Eight RJ45 patch plugs enter a console server through one wall opening 60.2 mm wide, from 7.4 to 34.5 mm above the case's underside, and this part is the insulating body that guides, stops and latches them. By IEC 60603-7 each plug needs a cavity 11.9 by 6.8 mm, a latch way 6.3 mm wide that narrows to 4.06 mm at the mouth, and eight contacts 1.02 mm apart, and each latched plug must hold a 50 N tug. A shield of 0.25 mm sheet wraps the body, the board's top lies at 7.6 mm with 35 mm of depth free, every jack shows two indicator lights, fingers must reach every latch, and 4,000 bodies are used yearly.

Eight jacks in one row at a pitch of 13.97 mm need about 112 mm, so they stand in two rows of four. The rows mirror each other with latches outward, where fingers can reach them.

It is a bought moulding in glass-filled, flame-retardant PBT, 58.5 mm wide, 25.25 mm high and 27.5 mm long.

At both sides each cavity ends 8.8 mm from the mouth, which stops the plug. Behind the narrow neck the latch springs outward against two shoulders, each 1.12 mm wide and 1.4 mm high. At 50 N they bear 50 / (2 × 1.12 × 1.4) = 16 MPa, low for this plastic.

Slots in the cavity floors hold the contacts, and pockets beside each latch take the light lenses. Two rows in this height leave only 0.25 mm of plastic over the upper latch ways; the metal shield backs it.

CAD program (FreeCAD, mm):

```python
"""Serial jack housing."""

import FreeCAD as App
import Part
from FreeCAD import Vector

FOOT = 8
SHIELD = 0.25
JACK, JACK_PITCH, CONTACT_PITCH = (11.9, 6.8), 13.97, 1.02  # RJ45 jack (IEC 60603-7)
LATCH, LATCH_NECK, CATCH, JACK_DEEP, NOSE_DEEP = (6.3, 1.5), (4.06, 2.9), 2.4, 8.8, 11.2
LENS, LENS_X = (2.8, 1.5, 2), 5.2

w, top, deep = 59, 33.5, 28
jacks = [((i - 1.5) * JACK_PITCH, z, turn) for i in range(4) for z, turn in ((26.7, 0), (14.9, 180))]
lens = 4.8


def pocket(w, h, deep, start=0, up=0):
    return Part.makeBox(w, deep - start, h, Vector(-w / 2, start, up - h / 2))


def make_contacts():
    floor, root = -JACK[1] / 2, -JACK[1] / 2 - 1.5
    return [
        Part.makeBox(0.4, 0.8, floor - root, Vector((i - 3.5) * CONTACT_PITCH - 0.2, 1.2, root))
        for i in range(8)
    ]


neck_up = (JACK[1] + LATCH_NECK[1]) / 2
jack = pocket(*JACK, JACK_DEEP).multiFuse(
    [
        pocket(LATCH[0], JACK[1] + LATCH[1], NOSE_DEEP, up=LATCH[1] / 2),
        pocket(*LATCH_NECK, CATCH, up=neck_up),
        pocket(LATCH[0], LATCH_NECK[1], NOSE_DEEP, CATCH, neck_up),
    ]
    + make_contacts()
).removeSplitter()
lenses = [pocket(*LENS, up=lens).translated(Vector(x, 0, 0)) for x in (-LENS_X, LENS_X)]

# It stands clear of the window's sill and of the board's tracks.
housing = Part.makeBox(
    w - 2 * SHIELD, deep - 2 * SHIELD, top - SHIELD - FOOT, Vector(-w / 2 + SHIELD, SHIELD, FOOT)
)
for x, z, turn in jacks:
    for tool in (jack, *lenses):
        housing = housing.cut(tool.rotated(Vector(0, 0, 0), Vector(0, 1, 0), turn).translated(Vector(x, 0, z)))

result = housing.removeSplitter()
Part.show(result)
```
